- One of four lifting rotors on a palm-sized quadcopter; this one turns anticlockwise seen from above.
- Datum: the motor's front face, on the shaft's axis. Sizes in mm.
- Shaft: plain steel, 0.8 diameter, ending 5.0 above the datum. Fitted and changed by hand.
- Below: a motor cover up to 0.85.
- Above: guard bars from 8.4 to 10, with an open ring of 11.2 over the shaft. Nothing may stand above the guard.
- Sideways: posts begin 23.1 from the axis; the next rotor's axis is 45 away, and its rotor is the same size.
- Duty: 11.5 g of thrust at 26,000 rpm, for about 0.56 mN·m. Occasional strikes on furniture.
- The assembler must be able to tell it from the clockwise rotor.
- 400,000 a year.

Thrust per watt improves with diameter, so I fill the room: 40.6 mm leaves 4.4 mm to the next rotor and 2.8 mm to the posts. At 26,000 rpm the tips move at π x 0.0406 x 433 = 55 m/s.

The piece is injection moulded in nylon, tough enough for thin blades that get struck. The mould's parting follows the twist. The blades are pitched about 26° near the root and 12° at the tip, and are widest, 6.3 mm, at 13 mm radius. Over most of their length they are 0.7 to 0.8 mm thick, with 0.25 mm edges.

The hub spans 1.3 to 9.0 mm above the datum, clear of the motor cover and 1 mm below the guard's top. Its bore is a 0.7 mm square, so the round shaft crushes four flats and grips without glue. After a flared entry it holds over 2.9 mm, and its floor stops the shaft.

One pip under each blade marks the anticlockwise hand.

The model, in FreeCAD:

```python
"""Propeller CCW. The origin is on the shaft's axis at the hub's underside, 1.3 above the motor's front face; +z is up."""

import math
import FreeCAD as App
import Part
from FreeCAD import Vector

DRAFT = 1
PIP_D = 1.0
SEAT_L = 2.9
LEAD_IN = 0.3
SHAFT_OUT = 5.0
MOTOR_Z = 20.0  # the motor's front face; this and HUB_Z are heights in the whole craft
PROP_D = 40.6
HUB_Z, HUB_D, HUB_H, HUB_WAIST, HUB_FLAT = 21.3, 4.1, 7.7, 3.9, 1.2
HUB_BORE, HUB_BORE_L = 0.7, MOTOR_Z + SHAFT_OUT - HUB_Z  # square: the shaft crushes four flats and stops on the floor
LEADING_Z, BLADE_EDGE, CAMBER = 4.7, 0.25, 0.065  # the blades are as thin as nylon fills
BLADE = [(1.2, 2.2, 1.6, 1.0), (5, 4.3, 2.1, 0.8), (9, 5.8, 2.2, 0.75), (13, 6.3, 1.95, 0.7), (17, 5.8, 1.45, 0.7), (20.6, 4.4, 0.9, 0.7)]  # radius, width in plan, drop to the trailing edge, thickness
HAND_PIPS = {1: 1, -1: 2}  # one pip (anticlockwise) or two (clockwise) under each blade's root
HAND_PIP_AT, HAND_PIP_PITCH, HAND_PIP_H = 4.2, 1.6, 0.25
TIP_R, TIP_SWEEP = 6.5, 0.7


def lean(height, angle):
    return height * math.tan(math.radians(angle))


def camber_line(width, drop):
    """Leading edge, middle and trailing edge of a blade section, as (y, z)."""
    return (width / 2, LEADING_Z), (0, LEADING_Z - drop / 2 + CAMBER * width), (-width / 2, LEADING_Z - drop)


def propeller(pips):
    """Anticlockwise, with so many pips under each blade."""
    sections = []
    for radius, width, drop, thick in BLADE:
        lead, middle, trail = (Vector(radius, y, z) for y, z in camber_line(width, drop))
        edge, half = Vector(0, 0, BLADE_EDGE / 2), Vector(0, 0, thick / 2)
        sections.append(Part.Wire([
            Part.Arc(lead + edge, middle + half, trail + edge).toShape(),
            Part.LineSegment(trail + edge, trail - edge).toShape(),
            Part.Arc(trail - edge, middle - half, lead - edge).toShape(),
            Part.LineSegment(lead - edge, lead + edge).toShape(),
        ]))
    blade = Part.makeLoft(sections, True, False, False, 8)

    # the tip is rounded, and swept back from the leading edge
    tip_x = PROP_D / 2 - TIP_R
    low, high = Vector(tip_x, -TIP_SWEEP - TIP_R, 0), Vector(tip_x, -TIP_SWEEP + TIP_R, 0)
    outline = Part.Wire([
        Part.Arc(low, Vector(PROP_D / 2, -TIP_SWEEP, 0), high).toShape(),
        Part.LineSegment(high, Vector(0, high.y, 0)).toShape(),
        Part.LineSegment(Vector(0, high.y, 0), Vector(0, low.y, 0)).toShape(),
        Part.LineSegment(Vector(0, low.y, 0), low).toShape(),
    ])
    blade = blade.common(Part.Face(outline).extrude(Vector(0, 0, HUB_H)))

    for k in range(pips):
        middle = camber_line(*BLADE[1][1:3])[1][1]
        pip = Part.makeCone(PIP_D / 2, PIP_D / 2 - 0.15, BLADE[1][3] / 2 + HAND_PIP_H,
                            Vector(HAND_PIP_AT + k * HAND_PIP_PITCH, 0, middle), Vector(0, 0, -1))
        blade = blade.fuse(pip)
    blade = blade.removeSplitter()

    shoulder, neck = HUB_H - HUB_D / 2 + 0.1, HUB_D / 2 - 0.04
    start, end = Vector(neck, 0, shoulder), Vector(HUB_FLAT / 2, 0, HUB_H)
    dome_r = HUB_D / 2 + 0.05
    chord = end - start
    sagitta = dome_r - math.sqrt(dome_r ** 2 - (chord.Length / 2) ** 2)
    outward = Vector(chord.z, 0, -chord.x) * (1 / chord.Length)
    crown = (start + end) * 0.5 + outward * sagitta
    profile = Part.makePolygon([
        end,
        Vector(0, 0, HUB_H),
        Vector(0, 0, 0),
        Vector(HUB_D / 2 - lean(HUB_WAIST, DRAFT), 0, 0),
        Vector(HUB_D / 2, 0, HUB_WAIST),
        start,
    ])
    profile = Part.Wire(profile.Edges + [Part.Arc(start, crown, end).toShape()])
    hub = Part.Face(profile).revolve(Vector(0, 0, 0), Vector(0, 0, 1), 360)

    whole = hub.multiFuse([blade, blade.rotated(Vector(0, 0, 0), Vector(0, 0, 1), 180)]).removeSplitter()

    squares = []
    for z, across in ((0, HUB_BORE + 2 * LEAD_IN), (HUB_BORE_L - SEAT_L, HUB_BORE), (HUB_BORE_L, HUB_BORE)):
        a = across / 2
        squares.append(Part.makePolygon([Vector(-a, -a, z), Vector(a, -a, z), Vector(a, a, z), Vector(-a, a, z), Vector(-a, -a, z)]))
    return whole.cut(Part.makeLoft(squares, True, True))


result = propeller(HAND_PIPS[1])
Part.show(result)
```
